Please draw the piston for a double-acting air cylinder of 16 mm bore, working at up to 10 bar, 5,000 a year.

It carries one bought rubber seal, 2 mm wide, for a groove 11 mm at the root. The rod is guided elsewhere, so only this seal should rub. The piston sits on a 4.97 mm spigot, with thread locker in its bore and on both its faces to shut the way between the chambers. One face lies flat against a spacer and closes the space of a ring magnet, 15.5 mm outside. On the other face bears a rod end 7.67 mm across, and the two clamp it with 1800 N.

That second face also stops the stroke on an elastic pad of 12 mm diameter, with a peak near 450 N. Air comes through the bore's wall between 0.1 and 1.1 mm short of the pad's face; keep that way open. Every millimetre of length makes the cylinder longer: stay below 8.

Length decides the layout. The seal's groove is 2.3 mm wide, with a 1.75 mm wall on each side, and a 1.2 mm boss completes the 7 mm.

The boss is 12 mm in diameter, to match the pad. It holds the rim back from the air hole, so air can enter around it at the stop. The rim is 15.7 mm, 0.15 mm clear of the bore on each side, and leaves the rubbing to the seal. The groove's root is 11 mm, with 3 mm of metal down to the 5 mm spigot bore.

I turn it from 6061-T6 bar and chromate it. Aluminium keeps the moving mass low and stands the clamp: under the rod end, 1800 / 21.6 = 83 MPa. The back is faced flat for the spacer. Chamfers of 0.3 mm on the outer edges and the bore help assembly.

The model, in OpenSCAD:

```openscad
// Piston. z = 0 lies against the spacer.

$fn = 96;

BORE = 16;
LEAD_IN = 0.3;  // chamfer on what is put into something, and on what takes it
PISTON_L = 7;
PISTON_D = BORE - 0.3;  // the rod is guided elsewhere, and only the seal touches the bore
BOSS_D = 12;  // lands on the pad and keeps the air hole open
BOSS_H = 1.2;
PISTON_GROOVE_D = 11;
PISTON_GROOVE_W = 2.3;
PISTON_GROOVE_Z = (PISTON_L - BOSS_H) / 2;
SPIGOT = 5;  // H7, for the 4.97 mm spigot

rim = PISTON_L - BOSS_H;

module half_section() {
    difference() {
        polygon([
            [SPIGOT / 2 + LEAD_IN, 0],
            [PISTON_D / 2 - LEAD_IN, 0],
            [PISTON_D / 2, LEAD_IN],
            [PISTON_D / 2, rim - LEAD_IN],
            [PISTON_D / 2 - LEAD_IN, rim],
            [BOSS_D / 2, rim],
            [BOSS_D / 2, PISTON_L - LEAD_IN],
            [BOSS_D / 2 - LEAD_IN, PISTON_L],
            [SPIGOT / 2 + LEAD_IN, PISTON_L],
            [SPIGOT / 2, PISTON_L - LEAD_IN],
            [SPIGOT / 2, LEAD_IN]
        ]);
        translate([PISTON_GROOVE_D / 2, PISTON_GROOVE_Z - PISTON_GROOVE_W / 2])
            square([BORE / 2, PISTON_GROOVE_W]);
    }
}

rotate_extrude() half_section();
```
